Each of two lift towers has a pleated bellows above and below its platform. Design one piece that holds a bellows' fixed end, at top and bottom of both towers.

Datum: x from the tower's middle, y back from the bellows' front, z up from the piece's underside. The bellows is a U, ±311 wide and 136 deep, the lower one only 100, so that it stops before the posts; folded, a bellows is at most 33 deep before the posts and 18 beside them. Its ends stick on with hook-and-loop tape, which peels off for service. M5 threads in the frame wait at x = ±260, y = 41. A belt guard has one at y = 41, x = 160 on one tower and −160 on the other. The posts' outer faces, at x = ±290, have M5 threads at y = 115, z = 22. Bearing blocks start at y = 51, a cabinet at y = 138.

On one tower an M6 belt-roller stud must slide from x = 171 to 191 at y = 33. The moving platform's side comes down to z = 62; leave 25 for a finger. Lint everywhere. 240 a year.

One U-shaped plate can serve all four places if its holes are symmetrical, so it has 5.5 mm holes at both x = ±160 and ±260. The roller's slot, 6.6 wide with 20 of travel, is cut in every copy; that costs less than a second drawing.

I use 3 mm DC01, laser-cut, folded and powder coated. The front strip is 48.5 wide: it backs the 33 mm folds, takes the screw row, and stops at y = 46.5, before the bearing blocks. The side legs start at x = 293, just where the folded bellows ends beside the posts. Before the posts its folds reach in to 311 − 33 = 278, so they overhang the leg by 15, and the tape holds them on the other 18.

A cheek is folded up on each side to close the gap beside the post. It is 35 high, which leaves 62 − 35 = 27 under the platform. One screw through each cheek, over a 24 mm spacer, ties it to the post.

The model, in CadQuery:

```python
"""Bellows head plate. Its y is 657 more than the brief's."""

import cadquery as cq

NEAR, FAR = -1, 1
SIDES = (NEAR, FAR)
CLEAR = {3: 3.4, 4: 4.5, 5: 5.5, 6: 6.6, 8: 9, 10: 11}
POST_X = 260
SCREW_X = 160
ROLLER_Y = 690
ROLLER_SLOT = (11, 31)  # from the screws' line; the roller is pushed along it until the belt is taut, and clamped
BELLOWS_X, BELLOWS_Y = 311, (657, 793)  # half width; front and back
BELLOWS_PLATE_T, CHEEK_Y, STRIP_Y, STRIP_X = 3, 715, (655, 703.5), 293
CHEEK_X = BELLOWS_X + BELLOWS_PLATE_T
FIXED_CHEEK, FIXED_CHEEK_HOLE = 35, (772, 22)  # the lift comes no nearer than 37 to it, and 27 on its buffers: ISO 13854 asks 25 for a finger
PLATE_HOLE_Y = 698


def mid(span):
    return (span[0] + span[1]) / 2


def long(span):
    return span[1] - span[0]


def channel(width, height, t, r):
    """A bent sheet, open at the top, as long as the cheeks; r is the inside radius."""
    length = BELLOWS_Y[1] - CHEEK_Y
    inside = (
        cq.Workplane("XY", origin=(0, CHEEK_Y, t))
        .box(width - 2 * t, length, height - t, centered=(True, False, False))
        .edges("|Y and <Z")
        .fillet(r)
    )
    return (
        cq.Workplane("XY", origin=(0, CHEEK_Y, 0))
        .box(width, length, height, centered=(True, False, False))
        .edges("|Y and <Z")
        .fillet(r + t)
        .cut(inside)
    )


def bellows_plate(cheek, hole):
    """A U round the tower with a cheek on each side; the hole is given by its y and its height."""
    t = BELLOWS_PLATE_T
    opening = (
        cq.Workplane("XY", origin=(0, STRIP_Y[1] + 100, 0))
        .rect(2 * STRIP_X, 200)
        .extrude(t)
        .edges("|Z")
        .fillet(3)
    )
    return (
        cq.Workplane("XY", origin=(0, STRIP_Y[0], 0))
        .box(2 * BELLOWS_X, BELLOWS_Y[1] - STRIP_Y[0], t, centered=(True, False, False))
        .union(channel(2 * (CHEEK_X + t), cheek, t, t))
        .cut(opening)
        .copyWorkplane(cq.Workplane("XY", origin=(0, 0, t)))
        .pushPoints([(i * x, PLATE_HOLE_Y) for i in SIDES for x in (POST_X, SCREW_X)])
        .hole(CLEAR[5], t)
        # through both cheeks
        .copyWorkplane(cq.Workplane("YZ", origin=(CHEEK_X + t, *hole)))
        .hole(CLEAR[5], 2 * (CHEEK_X + t))
    )


def make_bellows_head_plate():
    """It is the foot plate too; on one tower that holds the belt roller."""
    slot = (
        cq.Workplane("XY", origin=(SCREW_X + mid(ROLLER_SLOT), ROLLER_Y, 0))
        .slot2D(long(ROLLER_SLOT) + CLEAR[6], CLEAR[6])
        .extrude(BELLOWS_PLATE_T)
    )
    return bellows_plate(FIXED_CHEEK, FIXED_CHEEK_HOLE).cut(slot)


result = make_bellows_head_plate()
```
